- Grips the thin wires of a light diode, so that a tug does not reach its solder joints.
- Yearly need: 240, two in each product. One has two wires to hold, the other three.
- Wires: 1.5 mm across with soft insulation, lying side by side. They cross the seat lengthwise, centred 4.3 mm behind the screw line.
- Seat: a flat metal block top, 17 mm long. It reaches 5.4 mm in front of the screw line and 7.6 mm behind it.
- Two M2 threads, 7 mm apart, midway along the seat, 3.3 mm deep.
- A sheet hood passes 3.8 mm above the seat at the highest setting.
- The insulation must not be cut. Clean room, beside a light sensor.

Soft insulation calls for a soft jaw, so the clamp is milled from black acetal. It needs no coating and reflects little light.

The plate covers the whole 17 x 13 mm seat and is 3 mm thick, leaving 0.8 mm under the hood. Screw heads on top would not fit there, so both M2 holes are countersunk. An M2 x 6 screw then reaches 3 mm into the block, within its thread.

One groove runs the full length of the underside. At 4.8 mm wide it takes three wires abreast, 4.5 mm together, or just two. It is 1.2 mm deep, so each 1.5 mm wire is squeezed by 0.3 mm when the plate is screwed flat. The depth sets the grip, and the fitter cannot overtighten it.

The screws lie midway along the length, so the same piece fits left and right.

The model, in CadQuery:

```python
"""Wire clamp. Origin: underside, midway between the screws."""

import cadquery as cq

FLAT_SINK_D = 4.4
FLAT_CLEAR = 2.2
SWIVEL_X = (36.5, 53.5)
SWIVEL_Y = (217, 230)
WIRE_CLAMP_T, WIRE_CLAMP_SCREW_X, WIRE_CLAMP_SCREW_Y = 3, (41.5, 48.5), 222.4
WIRE_GROOVE_Y, WIRE_GROOVE_W, WIRE_GROOVE_DEPTH = 226.7, 4.8, 1.2  # pinches up to three wires by 0.3

middle = sum(WIRE_CLAMP_SCREW_X) / 2
length = SWIVEL_X[1] - SWIVEL_X[0]
width = SWIVEL_Y[1] - SWIVEL_Y[0]

groove = (
    cq.Workplane("XY")
    .center(sum(SWIVEL_X) / 2 - middle, WIRE_GROOVE_Y - WIRE_CLAMP_SCREW_Y)
    .rect(length, WIRE_GROOVE_W)
    .extrude(WIRE_GROOVE_DEPTH)
)

clamp = (
    cq.Workplane("XY")
    .center(sum(SWIVEL_X) / 2 - middle, sum(SWIVEL_Y) / 2 - WIRE_CLAMP_SCREW_Y)
    .rect(length, width)
    .extrude(WIRE_CLAMP_T)
    .cut(groove)
    .faces(">Z")
    .workplane(origin=(0, 0, 0))
    .pushPoints([(x - middle, 0) for x in WIRE_CLAMP_SCREW_X])
    .cskHole(FLAT_CLEAR, FLAT_SINK_D, 90)
)

result = clamp
```
